We need 120,000 wheels a year for a six-wheel solar rover, and more for other kits on the same shafts.

Each wheel goes on the end of a plain 2 mm steel rod, 80 mm long, pushed on by a child and never glued. The rod's end is 40 mm from the rover's middle, and the outer face of the leg it runs in is at 26 mm. The wheels also limit the rod's end play, which should be about 1.2 mm in total. The rod's centre is 17.3 mm above the floor, and the next axle is 45.5 mm away.

A hand leaning over one side puts 17 N on a wheel; a driven one passes up to 6 mN m. Toy rules apply, so no rod end may be exposed. It should look like a planetary rover's wheel and stay light.

The height fixes the diameter at 34.6 mm. Black ABS, moulded as a thin cup open toward the leg, keeps the wheel light, with walls of 1.1 to 1.4 mm between the tread blocks and 1.5° of draft.

The bore is closed. Pushed home, its bottom rests on the rod's end and puts the hub 0.6 mm from the leg, so two wheels give 1.2 mm of end play without measuring. The first 6 mm of the bore are wide and guide the rod in; after that, six flats 1.95 mm across grip the rod. The grip begins under the tread's middle band, which carries the load.

The face has six spokes 2 mm wide, with ribs behind them that brace the hub. The tread has a finely ribbed band between two rows of 20 blocks, half a pitch apart. The mould parts at the band's inner edge.

The model, in build123d:

```python
"""Wheel. A cup with its open rim at z = 0 and its spoked face at z = WHEEL_W."""

from math import cos, radians, sin, tan
from build123d import *

PLY = 3  # thickness of the plywood leg that the rod runs in
DECK_W = 46
AXLE_L = 80
WHEEL_GRIP = 1.95
MOUTH_D, LEAD_IN = 2.5, 0.4
ROOT_R = 0.4  # where a moulded wall meets its web
HUB_GUIDE = 6  # the wide first part of a wheel's bore
WHEEL_D, WHEEL_W = 34.6, 14
END_PLAY = 1.2
HUB_D, HUB_PROUD = 5.4, 1  # the hub stands proud of the rim and limits the end play
WHEEL_X = DECK_W / 2 + PLY + END_PLAY / 2 + HUB_PROUD  # the wheel's open rim
DRAFT = 1.5
BAND_FROM, BAND_TO, BAND_RIBS, BAND_RIB_H = 4.8, 7.4, 120, 0.3  # the mould parts at the band's inner edge
LUGS, LUG_W, LUG_R, LUG_BEVEL = 20, 2.8, 16.9, 0.7
INNER_TREAD_R, OUTER_TREAD_R, INSIDE_R = 16.5, 16.1, 15.2
TYRE_MID_R = (OUTER_TREAD_R + INSIDE_R) / 2
SHOULDER_Z, LUG_SHOULDER_Z, LUG_SHOULDER_R = 8.8, 11.9, 1.3
SIDEWALL_R, SIDEWALL_Z = 12.8, 13.3
DISC_D, DISC_T, DISC_GROOVE = 24, 2, 1
SPOKES, SPOKE_W = 6, 2
WINDOW_IN, WINDOW_OUT, WINDOW_R = 4.8, 10.4, 1
DIMPLE_D, DIMPLE_CIRCLE, DIMPLE_DEPTH = 1.3, 6.8, 0.6
NUT_AF, NUT_GROOVE = 2.2, 0.7
WEB_T, WEB_H = 0.9, 6  # ribs behind the spokes
HUB_BLEND = 1.5  # the hub flares into the back of the disc
UP = (Align.CENTER, Align.CENTER, Align.MIN)
DOWN = (Align.CENTER, Align.CENTER, Align.MAX)
OUTWARD = (Align.MIN, Align.CENTER)


def polar(r, angle):
    return r * cos(radians(angle)), r * sin(radians(angle))


def gripping_bore(grip, mouth, end, guide=0.0, through=False):
    """Six flats that press on a rod, behind a lead-in and, if it has a length, a drafted guide that clears the rod."""
    throat = mouth + guide
    with BuildPart() as bore:
        with BuildSketch(Plane.XY.offset(throat)):
            RegularPolygon(grip / 2, 6, major_radius=False)
        extrude(amount=end - throat)
        with Locations((0, 0, throat)):
            Cone(MOUTH_D / 2, MOUTH_D / 2 - LEAD_IN, LEAD_IN, align=UP)
            if guide:
                Cone(MOUTH_D / 2 + guide * tan(radians(DRAFT / 2)), MOUTH_D / 2, guide, align=DOWN)
        if through:
            with Locations((0, 0, end)):
                Cone(MOUTH_D / 2 - LEAD_IN, MOUTH_D / 2, LEAD_IN, align=DOWN)
    return bore.part


def lug_row(profile, root, reach, phase, rounded_at=None):
    """Tread blocks of this profile, which narrow with the draft from the band's edge at z = root."""
    with BuildPart() as row:
        with BuildSketch(Plane.XZ) as section:
            Polygon(*profile, align=None)
            if rounded_at:
                fillet(section.vertices().sort_by_distance(rounded_at)[0], LUG_SHOULDER_R)
        revolve(axis=Axis.Z)
        with BuildSketch(Plane.XY.offset(root)):
            with PolarLocations(SIDEWALL_R - 1, LUGS, start_angle=phase):
                Rectangle(WHEEL_D / 2 - SIDEWALL_R + 2, LUG_W, align=OUTWARD)
        extrude(amount=reach, taper=DRAFT, mode=Mode.INTERSECT)
    return row.part


lean = tan(radians(DRAFT))
band_r, disc_under = WHEEL_D / 2 - BAND_RIB_H, WHEEL_W - DISC_T
shoulder = (OUTER_TREAD_R - lean * (SHOULDER_Z - BAND_TO), SHOULDER_Z)
inner_shoulder, inner_corner = (INSIDE_R - lean * SHOULDER_Z, SHOULDER_Z - 0.4), (DISC_D / 2 + 0.2, disc_under)
inner_lug_r, outer_lug_r = LUG_R - lean * BAND_FROM, LUG_R - lean * (LUG_SHOULDER_Z - BAND_TO)
inner_lugs = lug_row([
    (TYRE_MID_R, 0), (inner_lug_r - LUG_BEVEL / 3, 0), (inner_lug_r, LUG_BEVEL), (LUG_R, BAND_FROM), (TYRE_MID_R, BAND_FROM),
], BAND_FROM, -BAND_FROM, 180 / LUGS)
outer_lugs = lug_row([  # these wrap over the shoulder and run out on the sidewall
    (TYRE_MID_R, BAND_TO), (LUG_R, BAND_TO), (outer_lug_r, LUG_SHOULDER_Z),
    (SIDEWALL_R + 0.2, SIDEWALL_Z + 0.2), (SIDEWALL_R + 0.2, disc_under + 0.5), (TYRE_MID_R - 0.9, SHOULDER_Z + 2.2), (TYRE_MID_R - 0.2, SHOULDER_Z),
], BAND_TO, WHEEL_W - BAND_TO, 0, rounded_at=(outer_lug_r, LUG_SHOULDER_Z, 0))
bore = gripping_bore(WHEEL_GRIP, -HUB_PROUD, AXLE_L / 2 - WHEEL_X, guide=HUB_GUIDE)
with BuildSketch() as windows:
    Circle(WINDOW_OUT)
    RegularPolygon(WINDOW_IN, SPOKES, major_radius=False, mode=Mode.SUBTRACT)
    with PolarLocations(0, SPOKES):
        Rectangle(DISC_D, SPOKE_W, align=OUTWARD, mode=Mode.SUBTRACT)
    fillet(windows.vertices(), WINDOW_R)
with BuildPart() as wheel:
    with BuildSketch(Plane.XZ) as section:  # tyre, disc and hub
        with BuildLine():
            Polyline(inner_shoulder, (INSIDE_R, 0), (INNER_TREAD_R - lean * BAND_FROM, 0), (INNER_TREAD_R, BAND_FROM), (OUTER_TREAD_R, BAND_FROM), (OUTER_TREAD_R, BAND_TO), shoulder)
            TangentArc(shoulder, (SIDEWALL_R, SIDEWALL_Z), tangent=(-lean, 1))
            Polyline((SIDEWALL_R, SIDEWALL_Z), (DISC_D / 2 + 0.1, WHEEL_W - DISC_GROOVE), (DISC_D / 2, WHEEL_W), (0, WHEEL_W), (0, -HUB_PROUD))
            Polyline((0, -HUB_PROUD), (HUB_D / 2 - lean * disc_under, -HUB_PROUD), (HUB_D / 2, disc_under), inner_corner)
            TangentArc(inner_shoulder, inner_corner, tangent=(-lean, 1))
        make_face()
        fillet(section.vertices().sort_by_distance((*inner_corner, 0))[0], ROOT_R)
        fillet(section.vertices().sort_by_distance((HUB_D / 2, disc_under, 0))[0], HUB_BLEND)
    revolve(axis=Axis.Z)
    with BuildSketch(Plane.XY.offset(BAND_FROM)):  # the finely ribbed band
        step = 360 / BAND_RIBS
        Polygon(*[polar(r, (k + share) * step) for k in range(BAND_RIBS) for r, share in ((band_r, 0), (WHEEL_D / 2, 0.25), (WHEEL_D / 2, 0.75))], align=None)
        Circle(TYRE_MID_R, mode=Mode.SUBTRACT)
    extrude(amount=BAND_TO - BAND_FROM)
    add([inner_lugs, outer_lugs])
    with BuildPart(mode=Mode.PRIVATE) as webs:
        with BuildSketch(Plane.XZ):
            with BuildLine():
                Polyline((SIDEWALL_R - 1, disc_under), (HUB_D / 2 - 0.5, disc_under), (HUB_D / 2 - 0.5, disc_under - WEB_H))
                RadiusArc((HUB_D / 2 - 0.5, disc_under - WEB_H), (SIDEWALL_R - 1, disc_under - 0.5), 2 * WEB_H)
                Line((SIDEWALL_R - 1, disc_under - 0.5), (SIDEWALL_R - 1, disc_under))
            make_face()
        revolve(axis=Axis.Z)
        with BuildSketch(Plane.XY.offset(disc_under)):
            with PolarLocations(1, SPOKES):
                Rectangle(SIDEWALL_R, WEB_T + 2 * lean * WEB_H, align=OUTWARD)
        extrude(amount=-WEB_H, taper=DRAFT, mode=Mode.INTERSECT)
    add(webs.part)
    extrude(Plane.XY.offset(WHEEL_W) * windows.sketch, DISC_T, dir=(0, 0, -1), mode=Mode.SUBTRACT)
    with BuildSketch(Plane.XY.offset(WHEEL_W)):  # dummy bolt holes and centre nut
        RegularPolygon(NUT_AF / 2 + NUT_GROOVE, 6, major_radius=False)
        RegularPolygon(NUT_AF / 2, 6, major_radius=False, mode=Mode.SUBTRACT)
        with PolarLocations(DIMPLE_CIRCLE / 2, SPOKES, start_angle=180 / SPOKES):
            Circle(DIMPLE_D / 2)
    extrude(amount=-DIMPLE_DEPTH, mode=Mode.SUBTRACT)
    add(bore, mode=Mode.SUBTRACT)

result = wheel.part
```
